- Closes the encoder chamber at the back of a servo motor and comes off for service.
- Datum: shaft axis and the shield's rear face; z rearward, y up.
- Chamber: 76 mm across at its mouth.
- Encoder: 50 mm across, reaching z 5.5, its rear edge rounded to 2 mm; keep at least 2 mm clear.
- O-ring: 1.5 mm cord on a 79.6 mm circle, standing 0.35 mm out of its groove.
- Screws: M3 threads at (±29.5, 32.3) and (±39.5, −18.4).
- Shield's outline: top at y 44.5, 69 mm wide; sides at x ±43.6; bottom at y −43.6, 34 mm wide; slanted faces 41.6 mm from the axis.
- Length left behind the face: 10.5 mm.
- IP50, earthed through its seat, 10,000 a year.

Four screws must press a thin lid flat on an O-ring, so stiffness at the rim matters more than strength. The cover is 1.2 mm DC01, blanked, drawn in one stroke, then trimmed and pierced.

The dish rises to 10.5 mm outside and 9.3 mm inside, which leaves 3.8 mm over the encoder and 2.2 mm between its rounded edge and the dish's wall. Its walls slope at 60°, easy to draw.

Between dish and rim runs a bead that dips 2.8 mm into the chamber. It stiffens the rim between the widely spaced screws and leads the cover into the 76 mm mouth before they are started.

The rim follows the shield's outline and lies flat from the edge of the mouth outward. The O-ring is pressed into its groove and the steel meets the shield, so the rim stays flat. The seat and the places under the screw heads are left unpainted for the earth path.

The model, in build123d:

```python
"""Rear cover."""

import math
from build123d import *

CLEARANCE = {3: 3.4, 4: 4.5}
BODY = 89
SHIELD_END = 139.5
BLOCK_W, BWASHER_TAPER = 70.2, 0.6  # the upper block; each side draws in toward the rear
FACET = (60.6, 58.8)  # x + y of the four slanted faces, in front and behind
EAR_X, EAR_TOP, EAR_FOOT = (BODY / 2, 43.6), (19, 17), (27.5, 22.5)  # the side blocks, in front and behind
CREASE_AT, CREASE_W, CREASE_DEPTH = 14.5, 5, (0.7, 0.1)  # the housing's grooves run out in the side blocks
KEEL_X = (18.5, 17)  # the lower block
COVER_SCREWS = [(side * x, y) for side in (1, -1) for x, y in ((29.5, 32.3), (39.5, -18.4))]
COVER_T, MOTOR_L, DISH_SLOPE, DISH_RADIUS = 1.2, 150, 60, 3
BEAD_D, BEAD_VEE, BEAD_RADIUS = 73.6, 6, 2  # the bead round the dish stiffens the rim and leads the cover into the chamber


def tan(degrees):
    return math.tan(math.radians(degrees))


def polar(radius, degrees):
    return radius * math.cos(math.radians(degrees)), radius * math.sin(math.radians(degrees))


def both_sides(right):
    """The corners of a right half, followed by their mirror images."""
    return [*right, *[(-x, *rest) for x, *rest in reversed(right)]]


def blend(before, corner, after, radius):
    """Start, middle and end of the arc that rounds a corner."""
    back, on = (before - corner).normalized(), (after - corner).normalized()
    half = math.acos(back.dot(on)) / 2
    reach = radius / math.tan(half)
    return corner + back * reach, corner + (back + on).normalized() * (radius / math.sin(half) - radius), corner + on * reach


def outline(corners, plane=Plane.XY):
    """The face within corners (x, y) or (x, y, radius)."""
    if sum(a[0] * b[1] - a[1] * b[0] for a, b in zip(corners, [*corners[1:], corners[0]])) < 0:
        corners = corners[::-1]
    spots = [Vector(*corner[:2]) for corner in corners]
    bends = [blend(spots[k - 1], spot, spots[(k + 1) % len(spots)], corners[k][2]) if corners[k][2:] else (spot, spot) for k, spot in enumerate(spots)]
    with BuildSketch() as flat:
        with BuildLine():
            for bend, following in zip(bends, bends[1:] + bends[:1]):
                if len(bend) == 3:
                    ThreePointArc(*bend)
                Line(bend[-1], following[0])
        make_face()
    face = flat.sketch.face()
    return plane * (face if face.normal_at().Z > 0 else -face)


def profile(corners):
    """The half section (radius, z) of a round body."""
    return outline(corners, Plane.XZ)


def shield_corners(end, top, creased=True):
    """The rear shield's outline at its front (0) or rear (1) end."""
    facet, ear, keel = FACET[end], EAR_X[end], KEEL_X[end]
    block, bottom = BLOCK_W / 2 - end * BWASHER_TAPER, -EAR_X[end]
    creases = [(ear - depth, side * CREASE_AT + dy) for side in (-1, 1) for depth, dy in ((0, -CREASE_W / 2), (CREASE_DEPTH[end], 0), (0, CREASE_W / 2))]
    creases[-1] = (ear, CREASE_AT + 0.8)
    return both_sides([(keel, bottom, 0.8), (keel, keel - facet, 0.8), (facet - EAR_FOOT[end], -EAR_FOOT[end], 3), (ear, -EAR_FOOT[end], 2), *(creases if creased else []),
                       (ear, EAR_TOP[end], 1), (facet - EAR_TOP[end], EAR_TOP[end], 1.5), (block, facet - block, 6), (block, top, 0.6)])


def cover_corners():
    corners = shield_corners(1, BODY / 2, creased=False)
    return [(x, y, 2 if y > BODY / 2 - 1 else r) for x, y, r in corners]


def dish_corners(lift, far):
    """The cover's inner (lift 0) or outer (lift COVER_T) face, from the axis outward."""
    depth, shift = MOTOR_L - SHIELD_END - COVER_T, lift * tan(DISH_SLOPE / 2)
    bead = BEAD_D / 2 - BEAD_VEE / tan(DISH_SLOPE)
    return [(0, depth + lift), (bead - (depth + BEAD_VEE) / tan(DISH_SLOPE) + shift, depth + lift, DISH_RADIUS + lift), (bead, lift / polar(1, DISH_SLOPE)[0] - BEAD_VEE, BEAD_RADIUS + COVER_T - lift),
            (BEAD_D / 2 - shift, lift, BEAD_RADIUS + lift), (far, lift)]


with BuildPart() as cover:
    revolve(profile(dish_corners(0, BODY) + dish_corners(COVER_T, BODY)[::-1]), Axis.Z)
    extrude(outline(cover_corners()), MOTOR_L - SHIELD_END + 1, both=True, mode=Mode.INTERSECT)
    with Locations(*COVER_SCREWS):
        Hole(CLEARANCE[3] / 2)

result = cover.part
```
